- Rides on an M4 x 0.7 steel screw and swings the forked root of a prosthetic thumb.
- Datum: the screw's axis; the thumb's pivot is parallel to a line across it.
- Fork: two cheeks, from 3.5 to 5.5 mm on either side of the datum, each with an open slot 3.06 mm wide. The fork tilts up to 30° either way as the nut travels 12 mm.
- Carrier: outside the fork, a pocket 11.3 mm wide and 25 mm long. Each wall has a guide slot 2.56 mm high and 17 mm long, parallel to the screw. The walls' outsides are 18 mm apart.
- Fork and carrier are aluminium 7075-T6.
- The nut enters from the pocket's open top, before screw and fork.
- Load: 360 N along the screw; up to 170 N across it, which the guides should take.
- Greased. 200 a year.

The nut must push a tilting fork and yet not turn with the screw. A cross-shaped piece does both: a round body with a trunnion on each side, turned from phosphor bronze, which runs well on steel, then tapped M4 across the body.

The body is 7.5 mm across and 6.8 mm wide, to fit inside the fork. The trunnions are 3 mm round where the cheeks bear. Each takes about 180 N, which bends it at its root with about 75 MPa. The slot's straight side touches it only on a line 2 mm long, with a peak pressure of about 960 MPa. Drawn phosphor bronze, which yields at about 350 MPa, starts to give under such a line at about 630 MPa. So at full load the trunnions bed in by microns, and then wear. They hold, but how fast the fork's play grows must be tried at full load, greased, before the batch is made.

Beyond 5.5 mm from the middle they are milled to 2.5 mm between flats, which slide in the guide slots and stop the nut turning. There 170 N gives about 22 MPa on the two flats. It also bends the trunnions, 2.3 mm further out than the cheeks do. Both loads together bring their roots to about 105 MPa at most, which the bronze bears easily.

The trunnions are 16 mm long overall, wider than the pocket. The nut is lowered with them lengthwise and turned by 90°, which swings the flats into the slots. So it stays one piece.

CAD program (CadQuery, mm):

```python
"""Thumb drive nut."""

import cadquery as cq

SCREW_D = 4
THUMB_W = 11
TRUNNION_D = 3
TRUNNION_L = 8
GUIDE_W = 2.5

THUMB_NUT = [(0, -TRUNNION_L), (1.2, -TRUNNION_L), (TRUNNION_D / 2, 0.3 - TRUNNION_L), (TRUNNION_D / 2, -3.4), (3.45, -3.4), (3.75, -3.1)]
THUMB_NUT += [(r, -z) for r, z in THUMB_NUT[::-1]]

nut = cq.Workplane("XZ").polyline(THUMB_NUT).close().revolve(360, (0, 0, 0), (0, 1, 0))

# flats on both trunnions
flats = (
    cq.Workplane("YZ")
    .rarray(GUIDE_W / 2 + 2, THUMB_W / 2 + TRUNNION_L, 2, 2)
    .rect(2 - GUIDE_W / 2, TRUNNION_L - THUMB_W / 2)
    .extrude(2, both=True)
)

# screw hole across the nut
screw_hole = cq.Workplane("YZ").circle(SCREW_D / 2).extrude(5, both=True)

result = nut.cut(flats).cut(screw_hole)
```
